Please design the moving plate of a motor's holding brake. Springs push it against a friction disc; a magnet pulls it back by 0.12 mm to release.

Everything is centred on the shaft's axis.
- Friction disc: rubs from 37.6 to 56 across, on the front.
- Magnet: poles 33 to 44 and 56 to 72 across, on the back.
- Six springs of 41 N bear on the back, on a 63 circle at 0, 60 degrees and so on.
- Three fixed posts, 6 across, stand on the same circle at 30, 150 and 270 degrees. They must stop the plate from turning yet let it slide.
- A 32 mm bearing passes through the middle at assembly. The housing bore is 73.5.
- A plug and leads cross at the top, within 8.7 of the centre line and from 29.4 above the axis.

One disc face puts 1.7 N m into the plate. Its thickness sets the gap, so it must be exact. 10,000 a year, dry, about 85 C.

The plate carries magnetic flux and rubs on a lining, so it is mild steel S235, blanked from 4 mm strip. Grinding both faces brings it to 3.8 mm, flat and exact, because any error goes straight into a 0.12 mm gap. Phosphate protects it.

At the coil's inner edge, 3.8 mm of thickness gives 525 mm² of iron for the flux of a 665 mm² pole, so the plate does not choke the magnet badly.

It is 72 across, to cover the outer pole, with a 33 mm bore for the bearing. Three open slots, 6.15 wide, ride on the posts. Each post takes 1.7 / (3 x 0.0315) = 18 N. The 0.15 of play lets the plate slide, at the price of 0.27 degrees of backlash. Open slots come out in the same blanking as the rim.

A channel at the top, 21 wide with its floor 28.5 above the axis, clears plug and leads and stays outside the disc.

CAD program (CadQuery, mm):

```python
"""Brake armature."""

import math
import cadquery as cq

REAR_BEARING = (15, 20.4, 32, 9)
BRAKE_D = 72
BRAKE_BORE = REAR_BEARING[2] + 1
BRAKE_PCD, SPACER_ANGLE = 63, 30
CHANNEL_W, CHANNEL_FLOOR, CHANNEL_R = 21, 28.5, 2
ARMATURE_T = 3.8
SLOT_PLAY = 0.15
SPACER_D = 6


def brake_outline(thickness):
    """A channel at the top clears the plug and leads. Three open slots ride on the fixed posts (SPACER in the sizes above), which keep the plate from turning."""
    channel = (
        cq.Workplane("XY")
        .box(CHANNEL_W, CHANNEL_W, thickness, centered=(True, False, False))
        .edges("|Z")
        .fillet(CHANNEL_R)
        .translate((0, CHANNEL_FLOOR, 0))
    )
    slots = (
        cq.Workplane("XY")
        .polarArray(BRAKE_PCD / 2 + SPACER_D / 2 - SLOT_PLAY, SPACER_ANGLE, 360, 3)
        .slot2D(2 * SPACER_D + SLOT_PLAY, SPACER_D + SLOT_PLAY)
        .extrude(thickness)
    )
    return (
        cq.Workplane("XY")
        .circle(BRAKE_D / 2)
        .extrude(thickness)
        .cut(channel)
        .cut(slots)
        .edges("|Z")
        .filter(lambda e: abs(e.Center().y) > 1 and math.hypot(e.Center().x, e.Center().y) > BRAKE_D / 2 - 0.01)
        .fillet(CHANNEL_R)
    )


result = (
    brake_outline(ARMATURE_T)
    .faces(">Z")
    .workplane(origin=(0, 0, 0))
    .hole(BRAKE_BORE)
)
```
